The upper eye of a hydraulic cylinder that folds a crane's leg. All sizes in mm, from the eye's axis.

- Pin: 30 diameter, in two wrapped bushes, each 34 outside and 30 long.
- Lugs: inner faces 81.0 apart.
- Piston rod: 44.45 diameter, joined square to the eye for good.
- Force: up to 80 kN, pushing, and up to 48 kN, pulling.
- A position switch with a range of 4 faces the eye. Its nose is 36.2 from the axis while the leg hangs, and 31.7 once the foot bears. It must see the eye only in the second case.
- Rain and mud; greased through the pin, whose 4 mm outlet lies 16 to one side of the eye's middle. The same pin is used in the cylinder's foot, where that outlet feeds a groove.
- 80 a year.

The switch settles the outside. A diameter of 60.3 puts the surface 6.0 mm from its nose while the leg hangs, beyond its range, and 1.5 mm away once the foot bears. S355 tube of that size is cut to 80 mm, which leaves half a millimetre beside each lug.

It is bored 34 mm right through for the bushes, one pressed in from each end. They share the push at 80,000 / (2 × 30 × 30) = 44 MPa. The 20 mm between them is meant to hold grease, but the pin's outlet misses it by 4 mm: it opens under one bush, and only the running clearance leads on to the gap. So the pin's designer is asked to drill its grease way 16 mm further, to the middle of the eye, and to give it a second 4 mm outlet there. That one opens into the gap, 8 mm clear of either bush, and the eye needs no change for it. The first must stay, for the groove in the cylinder's foot.

A flat-bottomed seat, 44.85 mm wide and 9 mm deep, is milled into the side. The rod stands on its floor, so the push does not have to pass through the weld. The pull does: a weld all round the rod, with a throat of 5 mm, takes it at 48,000 / (π × 44.45 × 5) = 69 MPa. The floor keeps 4.2 mm over the bore.

The part in CadQuery (millimetres):

```python
"""Leg rod eye."""

import cadquery as cq

T5 = 4.76
BUSH = {30: (34, 30), 40: (44, 40), 50: (55, 40)}  # ISO 3547 wrapped bushes: outside, length
INNER_D = 69.85
CHANNEL_Y = INNER_D / 2 + 0.8 + T5
LEG_RAM = dict(rod=44.45, pin=30, eye=60.325, wide=2 * CHANNEL_Y - 1)
EYE_SOCKET = 9


def bushing(d, bore, z0, z1, outer=0.5, inner=0.5):
    """The half section of a ring with chamfered edges."""
    r, b = d / 2, bore / 2
    return (
        cq.Workplane("XZ")
        .polyline([
            (b + inner, z0), (r - outer, z0), (r, z0 + outer), (r, z1 - outer),
            (r - outer, z1), (b + inner, z1), (b, z1 - inner), (b, z0 + inner),
        ])
        .close()
    )


ram = LEG_RAM

eye = bushing(ram["eye"], BUSH[ram["pin"]][0], -ram["wide"] / 2, ram["wide"] / 2, 1).revolve(360, (0, 0, 0), (0, 1, 0))

# seats the rod for welding
socket = (
    cq.Workplane("XZ")
    .workplane(offset=ram["eye"] / 2 - EYE_SOCKET)
    .circle(ram["rod"] / 2 + 0.2)
    .extrude(2 * EYE_SOCKET)
)

result = eye.cut(socket)
```
